The front of a wall printer's head holds the printhead and two curing lamps, and it must touch the wall before the nozzles do. From the nozzles' centre, the printhead has an 85 x 57 mm flange with corners of 6 mm radius, M3 holes at (-36, ±21) and (36, 0) and 3.03 mm pin holes at (-36, 0) and (36, -21), and its 46 x 40 mm nozzle block stands 6 mm forward of the flange; the lamps, with 50 x 16 mm windows and screws 62 mm apart, sit 43.5 mm above and below. Nozzle block and lamp windows have corners of 2 mm radius. A 9 mm laser looks out at (-42, 45), and between jobs a cap is held over the nozzles by M3 screws at (-30, -10) and (30, 10). An 8 mm thick arm lies 50 mm to the positive side, with M4 screws 102 mm apart and 3 mm pins 72 mm apart; a cover with skins 117 mm apart and a side wall 50.5 mm to the negative side closes over it all, with an M3 screw through each skin 15 mm to that side, the nozzle rows must stay square to the scan, and we make 200 a year.

Squareness decides this part, so it is one flat plate with every datum in it: 8 mm 6061, 100.5 x 117 mm, laser cut, then milled, drilled and reamed.

The printhead drops into a pocket milled 1.2 mm deep from behind. That leaves 6.8 mm in front of its flange, so the 6 mm nozzle block ends 0.8 mm behind the plate's face and the plate meets the wall first. The pocket has 0.5 mm of room all round, because two pressed 3 mm pins do the locating. With two round pins the printhead goes on only if the two distances of 75 mm agree within 0.03 mm, which we cannot count on with a bought head. So the pin at (36, -21) has four flats ground on its free 4 mm, leaving two lands 0.5 mm wide, and is pressed in with these across the line between the pins; the distances may then differ by 0.07 mm.

The edge toward the arm is milled flat, with two pins and two M4 threads in it. Its pin holes are reamed through the arm with both screwed together, and the two stay a pair. The flat edge holds the plate square to the scan; 0.03 mm of play over 72 mm only lets it tip toward the wall, by 0.4 mm in a metre. What can turn the nozzle rows is the printhead's own play on its pins: 0.03 mm over 75 mm, also 0.4 mm in a metre.

The lamps look out through 51 x 17 mm windows, held by countersunk screws so that nothing stands proud toward the wall.

The model, in CadQuery:

```python
"""Head plate. The nozzles' centre lies at x = 61, z = 0, with z up and the wall toward +y; the plate's wall face is y = 410.
The hole lists of printhead and nozzle cap count their second figure downward."""

import math
import cadquery as cq


def pair(middle, pitch):
    return (middle - pitch / 2, middle + pitch / 2)


PITCH = {3: 0.5, 4: 0.7}
TAP_DRILL = {3: 2.5, 4: 3.3}
CLEAR = {3: 3.4}
SINK = {3: 6.7}
DOWEL_TIGHT = -0.02
WIDE = 60
MAST_X = 230
MAST_FACE = MAST_X - WIDE / 2
GUIDE_H = 28
CARRIAGE_X = 32
HOOD_W = MAST_FACE - GUIDE_H - CARRIAGE_X
PLATE_T = 8
PLATE_X = HOOD_W - PLATE_T
SLIDE_H = 13
ARM_BACK = PLATE_X - SLIDE_H
ARM_X = ARM_BACK - PLATE_T
HEAD_X, HEAD_Y, HEAD_H, COVER_T = 9, (161, 410), 120, 1.5
HEAD_IN, HEAD_PLATE_Y = HEAD_H / 2 - COVER_T, HEAD_Y[1] - PLATE_T
HEAD_MID_Y = HEAD_PLATE_Y + PLATE_T / 2
HEAD_PLATE_SCREWS = [(ARM_X, HEAD_MID_Y, z) for z in pair(0, 102)]
COVER_NOSE_SCREW = (46, HEAD_MID_Y)
NOZZLE_H, NOZZLE_BACK = 6, 0.8  # the head plate meets the wall before the nozzles do
PRINTHEAD_AT, PRINTHEAD, NOZZLES = (61, HEAD_Y[1] - NOZZLE_BACK - NOZZLE_H, 0), (85, 57), (46, 40)
POCKET = PRINTHEAD_AT[1] - HEAD_PLATE_Y
PRINTHEAD_HOLES, PRINTHEAD_DATUMS = [(-36, -21), (-36, 21), (36, 0)], [(-36, 0), (36, 21)]  # the first datum's pin is round, the second's relieved
HEAD_DOWEL, HEAD_DOWEL_SEAT = (3, 10), 6  # the printhead's pins and the milled edge set the nozzle rows square to the scan
HEAD_PLATE_PINS = [(ARM_X, HEAD_MID_Y, z) for z in pair(0, 72)]
NOZZLE_CAP_HOLES = [(-30, 10), (30, -10)]
LAMP_PITCH = 87
LAMP_WINDOW = (50, 16)
LAMP_HOLE_PITCH = 62
LASER_AT = (19, HEAD_Y[1], 45)
LASER_HOLE = 9.1


def tapped(point, way, d, depth):
    """Threads, drilled three pitches deeper; blind, but for the cover's two, which break into the lamp windows after 6.5 mm."""
    r, drill_r = d / 2, TAP_DRILL[d] / 2
    end = depth + 3 * PITCH[d]
    return (
        cq.Workplane(cq.Plane(origin=point, xDir=way, normal=(0, 1, 0)))
        .polyline([(0, 0), (0, r), (depth, r), (depth, drill_r), (end, drill_r), (end + drill_r / math.tan(math.radians(59)), 0)])
        .close()
        .revolve(360, (0, 0, 0), (1, 0, 0))
    )


def reamed(point, way, d, depth):
    """Dowel holes with a lead-in of 0.4, drilled 1.5 deeper; blind in the edge, through for the printhead."""
    r, drill_r, lead_r = d / 2, (round(d) - 0.1) / 2, round(d) / 2 + 0.4
    end = depth + 1.5
    return (
        cq.Workplane(cq.Plane(origin=point, xDir=way, normal=(0, 0, 1)))
        .polyline([(0, 0), (0, lead_r), (lead_r - r, r), (depth, r), (depth, drill_r), (end, drill_r), (end + drill_r / math.tan(math.radians(59)), 0)])
        .close()
        .revolve(360, (0, 0, 0), (1, 0, 0))
    )


NOZZLE_WINDOW = [v + 1 for v in NOZZLES]
POCKET_SIZE, POCKET_R = (PRINTHEAD[0] + 1, PRINTHEAD[1] + 1), 6
PRINTHEAD_PINS = [(PRINTHEAD_AT[0] + u, PRINTHEAD_AT[1], -v) for u, v in PRINTHEAD_DATUMS]

plate = (
    cq.Workplane("XY", origin=(HEAD_X + COVER_T, HEAD_PLATE_Y, -HEAD_IN))
    .box(ARM_X - HEAD_X - COVER_T, PLATE_T, 2 * HEAD_IN, centered=False)
    .edges("|Y and <X")
    .fillet(3)
)

printhead_plane = cq.Workplane("XZ", origin=PRINTHEAD_AT)
pocket = printhead_plane.rect(*POCKET_SIZE).extrude(POCKET).edges("|Y").fillet(POCKET_R)
nozzle_window = (
    cq.Workplane("XZ", origin=PRINTHEAD_AT)
    .rect(*NOZZLE_WINDOW)
    .extrude(-PLATE_T)
    .edges("|Y")
    .fillet(2)
)
lamp_windows = (
    cq.Workplane("XZ", origin=(PRINTHEAD_AT[0], HEAD_PLATE_Y, 0))
    .rarray(1, LAMP_PITCH, 1, 2)
    .rect(*(v + 1 for v in LAMP_WINDOW))
    .extrude(-PLATE_T)
    .edges("|Y")
    .fillet(2)
)
screw_holes = (
    cq.Workplane("XZ", origin=PRINTHEAD_AT)
    .pushPoints([(u, -v) for u, v in PRINTHEAD_HOLES + NOZZLE_CAP_HOLES])
    .circle(3 / 2)
    .extrude(-PLATE_T)
)
plate = plate.cut(pocket).cut(nozzle_window).cut(lamp_windows).cut(screw_holes)

for point in PRINTHEAD_PINS:
    plate = plate.cut(reamed(point, (0, 1, 0), HEAD_DOWEL[0] + DOWEL_TIGHT, PLATE_T))
for point in HEAD_PLATE_PINS:
    plate = plate.cut(reamed(point, (-1, 0, 0), HEAD_DOWEL[0] + DOWEL_TIGHT, HEAD_DOWEL_SEAT + 1))

plate = (
    plate.copyWorkplane(cq.Workplane("ZX", origin=(PRINTHEAD_AT[0], HEAD_Y[1], 0)))
    .rarray(LAMP_PITCH, LAMP_HOLE_PITCH, 2, 2)
    .cskHole(CLEAR[3], SINK[3], 90)
)
plate = plate.cut(cq.Workplane("ZX", origin=LASER_AT).circle(LASER_HOLE / 2).extrude(-PLATE_T))

for point in HEAD_PLATE_SCREWS:
    plate = plate.cut(tapped(point, (-1, 0, 0), 4, 10))
for side in (1, -1):
    plate = plate.cut(tapped((*COVER_NOSE_SCREW, side * HEAD_IN), (0, 0, -side), 3, 8))

result = plate
```
